- Right-hand wall of a drone's camera cage; it carries the camera and guards the lens in a crash. 3,000 a year.
- Datum: aircraft centre, belly underside; x right, y to the nose, z up, in mm.
- It stands between a plate whose top is at z = 2 and one whose underside is at z = 27.5. M2 screws come from below at (13.8, 44.6) and (13.8, 59.4), and from above at (13.5, 50.5), entering 4 to 4.8 mm.
- The camera's side is at x = 9.5, and it tilts from 28° down to 67° up about y = 51, z = 15. Its 14 mm barrel reaches 14 mm from that axis.
- Between them goes a rubber bush: a flange 8 mm across and 1.9 thick, to be squeezed by 0.4, and a 5 mm spigot 2.8 long. The washer outside must press on rubber only.
- The picture, 120° wide, must stay clear.
- A side cover ends at y = 41.3.

The cheek must be stiff and take crashes in little room, with threads from two directions. I mill it from 7075 aluminium and anodise it black.

Its inner face is at x = 11, which leaves 1.5 mm for the 1.9 mm flange and gives the squeeze. The web is 2.4 mm thick, so 0.4 mm of spigot stands proud and keeps the washer off the metal.

The threads run along the web and need more thickness than it has. A foot and a top boss therefore run out to x = 16, each over 7 mm high, drilled 6.2 and tapped 5.4 mm deep. Elsewhere the outside is cut back to the web, and a window ahead of the pivot saves weight.

The front edge is at y = 67.5 and slopes back toward the top. Along the line of sight it reaches 1.5 mm or more beyond the barrel over the whole tilt range, least at 67° up. Seen from the glass it stays about 67° off the axis, outside the picture's 60°.

The part in CadQuery (millimetres):

```python
"""Right cheek."""

import cadquery as cq

PLATE = 2
ARM = 3.5
BAY = 20
ARM_TOP = PLATE + ARM
DECK = ARM_TOP + PLATE
CEILING = DECK + BAY
ROOF = CEILING + PLATE
M2 = 2
M2_CORE = 1.6
CHEEK_SCREW, BUMPER_SCREW = (13.8, 44.6), (13.8, 59.4)
CHEEK_TOP_SCREW = (13.5, 50.5)
CHEEK = [(41.8, PLATE, 0.5), (63.5, PLATE, 1), (67.5, 10, 5), (67.5, 20.5, 6), (62, CEILING, 2), (46, CEILING, 1.5), (41.8, 19, 4)]  # stands before the lens
CHEEK_WINDOW = [(57, 10.7, 1.2), (64.3, 10.7, 1.2), (64.3, 19.3, 1.2), (60.6, 24, 1.2), (57, 24, 1.2)]
CHEEK_IN, CHEEK_WEB, CHEEK_OUT = 11, 2.4, 16
CHEEK_FOOT, CHEEK_BOSS, CHEEK_BOSS_CORNER, CHEEK_THREAD, CHEEK_DRILLED = (62, 9.5), (54.5, 20.3), 1.5, 5.4, 6.2
PIVOT_Y = 51
PIVOT_Z = 15
DAMPER_D = 5


def outline(corners):
    """A sketch through rounded corners."""
    sketch = cq.Sketch().polygon([(x, y) for x, y, _ in corners + corners[:1]])
    for x, y, radius in corners:
        if radius:
            sketch = sketch.vertices(cq.selectors.NearestToPointSelector((x, y, 0))).fillet(radius).reset()
    return sketch


inside = cq.Workplane("YZ", origin=(CHEEK_IN, 0, 0))
(foot_y, foot_z), (boss_y, boss_z) = CHEEK_FOOT, CHEEK_BOSS
relief = [(0, foot_z, 0), (foot_y, foot_z, CHEEK_BOSS_CORNER), (foot_y, 0, 0), (80, 0, 0), (80, ROOF, 0), (boss_y, ROOF, 0), (boss_y, boss_z, CHEEK_BOSS_CORNER), (0, boss_z, 0)]
cheek = (
    inside.placeSketch(outline(CHEEK)).extrude(CHEEK_OUT - CHEEK_IN)
    .cut(inside.workplane(offset=CHEEK_WEB).placeSketch(outline(relief)).extrude(CHEEK_OUT))  # leaves the foot and the top boss standing on a web
    .cut(inside.placeSketch(outline(CHEEK_WINDOW)).extrude(CHEEK_WEB))
    .cut(inside.moveTo(PIVOT_Y, PIVOT_Z).circle(DAMPER_D / 2).extrude(CHEEK_OUT - CHEEK_IN))
)
for diameter, depth in ((M2, CHEEK_THREAD), (M2_CORE, CHEEK_DRILLED)):
    top = cq.Workplane("XY", origin=(0, 0, CEILING)).pushPoints([CHEEK_TOP_SCREW]).circle(diameter / 2).extrude(-depth)
    bottom = cq.Workplane("XY", origin=(0, 0, PLATE)).pushPoints([CHEEK_SCREW, BUMPER_SCREW]).circle(diameter / 2).extrude(depth)
    cheek = cheek.cut(top).cut(bottom)

result = cheek
```
